Please design the thumb piece for the control sticks of a toy remote. It sits on an ABS stem, 5.1 mm in diameter, whose end is the datum, z 0. From there a pin of 3.6 mm diameter rises 2.5 mm. A moulding stub of up to 0.5 mm may be left on the pin's top. The joint is permanent.

The stick pivots 18.5 mm below the datum and tilts 25° every way. The remote's dome has a radius of 15.4 mm about that pivot and must not be touched. The storage pocket closes 16 mm above the datum.

A thumb steers with light sideways force, must not slip when damp, and may lean on the stick with 20 N. We need 400,000 a year.

Since the stem is ABS, I mould the knob in ABS too and cement it on. The bore is 3.7 mm for the 3.6 mm pin and 3.1 mm deep, so the stub on the pin's top has 0.6 mm of room and the knob still seats on the stem's shoulder. A thumb's 20 N presses on a ring of about 6 mm² there, which is 3.4 MPa.

For grip, twelve teeth 1 mm high stand round the crown, and a dish 2.3 mm deep inside them thins the crown against sink marks. The crown is 8.4 mm across. From it the body tapers by 5° a side to 7.3 mm at the stem, which also lets it leave the mould, parted just under the teeth. Its lower end stays 3 mm clear of the dome at every tilt. The whole knob is 7.5 mm high. Between dish and bore 1.1 mm remains.

The model, in FreeCAD:

```python
"""Stick knob. Here z 0 is the stick's pivot; the stem's end, the brief's datum, lies at z 18.5."""

import math
import FreeCAD as App
import Part
from FreeCAD import Vector

GATE_ROOM = 0.6  # for a gate's vestige
LEAD_IN = 0.3
STEM_PIN = 3.6
STEM_PIN_HEIGHT = 2.5
KNOB, KNOB_LOW, KNOB_CROWN, KNOB_TOP, KNOB_TEETH = 8.4, 18.5, 25, 26, 12


def slope(angle):
    return math.tan(math.radians(angle))


def rectangle(x0, x1, y0, y1, z):
    return Part.makePolygon([
        Vector(x0, y0, z),
        Vector(x1, y0, z),
        Vector(x1, y1, z),
        Vector(x0, y1, z),
        Vector(x0, y0, z),
    ])


def prism(x0, x1, y0, y1, z0, z1, angle):
    """The rectangle, true to size at z0, drawn to z1 with draft."""
    inset = abs(z1 - z0) * slope(angle)
    outline = rectangle(x0, x1, y0, y1, z0)
    end = rectangle(x0 + inset, x1 - inset, y0 + inset, y1 - inset, z1)
    return Part.makeLoft([outline, end], True, True)


def post(across, z0, z1, angle=0):
    """A round post or hole, true to size at z0; draft narrows it toward z1."""
    height = abs(z1 - z0)
    base, way = Vector(0, 0, z0), Vector(0, 0, z1 - z0)
    if angle:
        return Part.makeCone(across / 2, across / 2 - height * slope(angle), height, base, way)
    return Part.makeCylinder(across / 2, height, base, way)


def bore(across, z0, z1, lead=LEAD_IN):
    """A hole with a lead-in at its mouth, z0."""
    mouth = post(across + 2 * lead, z0, z0 + math.copysign(lead + 0.1, z1 - z0), 45)
    return post(across, z0, z1).fuse(mouth)


knob = post(KNOB, KNOB_CROWN, KNOB_LOW, angle=5)
tooth = prism(KNOB / 2 - 1.3, KNOB / 2 - 0.2, -0.5, 0.5, KNOB_CROWN, KNOB_TOP, 8)
teeth = [
    tooth.rotated(Vector(0, 0, 0), Vector(0, 0, 1), i * 360 / KNOB_TEETH)
    for i in range(KNOB_TEETH)
]
knob = knob.multiFuse(teeth)
knob = knob.cut(post(KNOB - 3.6, KNOB_CROWN, KNOB_LOW + 4.2, angle=8))
knob = knob.cut(bore(STEM_PIN + 0.1, KNOB_LOW, KNOB_LOW + STEM_PIN_HEIGHT + GATE_ROOM))

result = knob.removeSplitter()
Part.show(result)
```
